A flat header board covers the gap above a built-in wardrobe, and it needs something solid behind it. That is this part's job.

It lies on the wardrobe's top, 2,119 mm above the floor, under a recess head at 2,200 mm. Left and right it meets two upright plywood strips, 18 mm thick, whose inner faces are 1,346 mm apart and which end at 2,182 mm. Each is drilled for two 5 x 50 screws into your part, 19 mm behind the wardrobe's front plane, 16 and 47 mm above the wardrobe's top. The three pieces are joined first and slid in together.

The header weighs about 2 kg and is glued and pinned to the front face, which must be flush with the wardrobe's front plane. Pins reach 29 mm into your part. It is hidden and dry, and 300 are made a year.

Two kilograms of header ask little strength, but the pins need depth and the glue needs a flat face. A stock spruce section, 38 mm deep and 63 mm high, gives both: the pins' 29 mm stay inside, and the glue face is 63 mm high. Its top comes level with the plywood strips at 2,182 mm, with 18 mm left under the recess head for sliding it in.

The piece is crosscut to 1,346 mm, so it also sets the distance between the strips. Each end has two 3.5 mm pilot holes, 16 and 47 mm up, on the middle of the depth. Two screws stop it from rolling while the frame is handled. They reach 32 mm past the plywood, and the pilots are 33 mm deep. End grain holds a screw less well than side grain, but the piece also rests on the wardrobe's top.

The model, in FreeCAD:

```python
"""Head ground. x = 0 is the middle of its length, y = 0 the middle of its depth, 19 mm behind the wardrobe's front plane, and z = 0 the wardrobe's top."""

import FreeCAD as App
import Part
from FreeCAD import Vector

WIDTH = 1310
T = 18  # the wardrobe's sides
BASE_W, BASE_H = 38, 63  # the stock spruce section's depth and height
GROUND_T = 18
OUTER = WIDTH / 2 + T
CARCASS_SCREW = (5, 50)
SPARE = 1
PILOT = {5: 3.5, 3.5: 2.5}
BASE_SCREW_Z = (16, 47)
HANDS = (-1, 1)


def pilot(screw, grip, end):
    """Pilot holes for a screw that first passes through grip."""
    depth = screw[1] - grip + SPARE
    return [
        Part.makeCylinder(PILOT[screw[0]] / 2, depth, Vector(end * OUTER, 0, z), Vector(-end, 0, 0))
        for z in BASE_SCREW_Z
    ]


result = Part.makeBox(2 * OUTER, BASE_W, BASE_H, Vector(-OUTER, -BASE_W / 2, 0))
for end in HANDS:
    result = result.cut(pilot(CARCASS_SCREW, GROUND_T, end))

Part.show(result)
```
